Between a sliding fork and the cam slot of a gripper finger, a roller has to carry the force so that the slot wears slowly.

1. It turns on a fixed, hardened 3.5 mm needle.
2. The fork's gap is 6.4 mm.
3. The finger's hardened steel flank is 5.4 mm thick, centred in that gap. The slot will be ground to suit the roller, up to 8 mm wide.
4. The load is 422 N, square to the flank, when the gripper holds work with parallel fingers at 0.6 MPa. A smaller load acts the other way on opening, 60 cycles a minute.
5. Play on the needle adds to the play at the finger's tip, so keep it small.
6. Grease is packed in once, for life. Temperature is -10 to 60 °C.

Yearly need: 12,000.

Contact pressure decides the size. With a 7 mm diameter on a flank 5.4 mm thick, 422 N gives about 900 MPa, which needs a hard surface. 16MnCr5, case-hardened, has that surface over a tough core, and the core suits a load that reverses at every stroke.

The roller is a plain sleeve turned from bar. Its wall round the needle is 1.7 mm. After hardening it is ground inside and outside, so that the bore keeps 0.03 mm of play on the needle.

A length of 6.2 mm leaves 0.2 mm of float in the fork. With 0.3 mm chamfers the straight part is still 5.6 mm, longer than the flank is thick, so a centred roller bears on the flank's whole thickness. On the needle, 422 / (3.5 x 5.6) is about 22 MPa. A phosphate coat holds the grease.

The model, in build123d:

```python
"""Joint roller."""

from build123d import *

ROLLER_D, ROLLER_LENGTH, ROLLER_PLAY, ROLLER_CHAMFER = 7, 6.2, 0.03, 0.3
NEEDLE_D = 3.5
outer = ROLLER_D
bore = NEEDLE_D + ROLLER_PLAY
length = ROLLER_LENGTH
edge = ROLLER_CHAMFER

with BuildPart() as part:
    with BuildSketch():
        Circle(outer / 2)
        Circle(bore / 2, mode=Mode.SUBTRACT)
    extrude(amount=length)
    chamfer(part.edges().filter_by(GeomType.CIRCLE), edge)

result = part.part
```
